This part is the outer arm of a folding spray drone. It joins a hinge to a motor mount, and carries the motor's leads and a spray hose inside.

Positions count from the shoulder in the hinge's socket:

- Hinge socket: 35.1 mm bore, gripping the first 39 mm. Two M3 screws enter level from both sides at 25 mm.
- Motor mount: the same bore, gripping from 233 mm to its shoulder at 275 mm. An M3 screw enters from below at 259 mm and sets the motor upright.
- Motor axis at 337 mm: 127 N of upward thrust and 5.5 N m about the upright axis.
- Inside: two 4.2 mm leads, a 2.4 mm lead and a 6 mm hose, coiled loosely to 26 mm across.
- The hose leaves downward at about 191 mm, on a slant, through a bought oblong grommet for a 28 by 9.4 mm opening in a 1.5 mm wall.
- Spray drift and sun; 1,200 a year.

The sockets fix the outside at 35 mm and the shoulders fix the length at 275 mm. What remains is the wall. The grommet suits 1.5 mm, so I check that against the thrust.

A 35 by 32 mm tube has a section modulus of 1,268 mm³. At the hinge's cross screws the moment is 127 × 0.312 = 39.6 N m, which gives 31 MPa; 6061-T6 yields near 275. The free length bends by less than 1 mm. The 32 mm bore leaves the coiled leads and hose 6 mm to spare.

Standard tube is sawn, then milled and drilled, and anodised. The cross holes are 3.2 mm and lie at mid-height, where thrust hardly stresses the wall. One more 3.2 mm hole underneath takes the motor's locating screw. The 28 by 9.4 mm hose slot also has to be underneath, on the stretched side, but there the moment has fallen to about 20 N m and the stress is about 21 MPa.

CAD program (OpenSCAD, mm):

```openscad
// Arm tube.

$fn = 96;

MOTOR_R = 700;  // half the motor diagonal
FOLD_R = 345;  // centre to the fold
TUBE_D = 35;
TUBE_BORE = 32;
OUTER_SEAT = 14;
CROSS_SCREW_X = 43;
CROSS_HOLE = 3.2;
CLAMP_SEAT = -62;
LOCATING_X = -78;
TUBE_SLOT_X = -146;
HOSE_SLOT_L = 28;
TUBE_SLOT_W = 9.4;

TUBE_START = FOLD_R + OUTER_SEAT + 4;
TUBE_END = MOTOR_R + CLAMP_SEAT;

module slot(length, width) {
    hull()
        for (side = [-1, 1])
            translate([side * (length - width) / 2, 0])
                circle(d = width);
}

// x counts from the drone's centre.
module arm_tube() {
    difference() {
        translate([TUBE_START, 0, 0])
            rotate([90, 0, 90])
                linear_extrude(TUBE_END - TUBE_START)
                    difference() {
                        circle(d = TUBE_D);
                        circle(d = TUBE_BORE);
                    }

        translate([FOLD_R + CROSS_SCREW_X, 0, 0])
            rotate([90, 0, 0])
                cylinder(d = CROSS_HOLE, h = 2 * TUBE_D, center = true);

        translate([MOTOR_R + LOCATING_X, 0, -TUBE_D])
            cylinder(d = CROSS_HOLE, h = TUBE_D);

        translate([MOTOR_R + TUBE_SLOT_X, 0, -TUBE_D])
            linear_extrude(TUBE_D)
                slot(HOSE_SLOT_L, TUBE_SLOT_W);
    }
}

arm_tube();
```
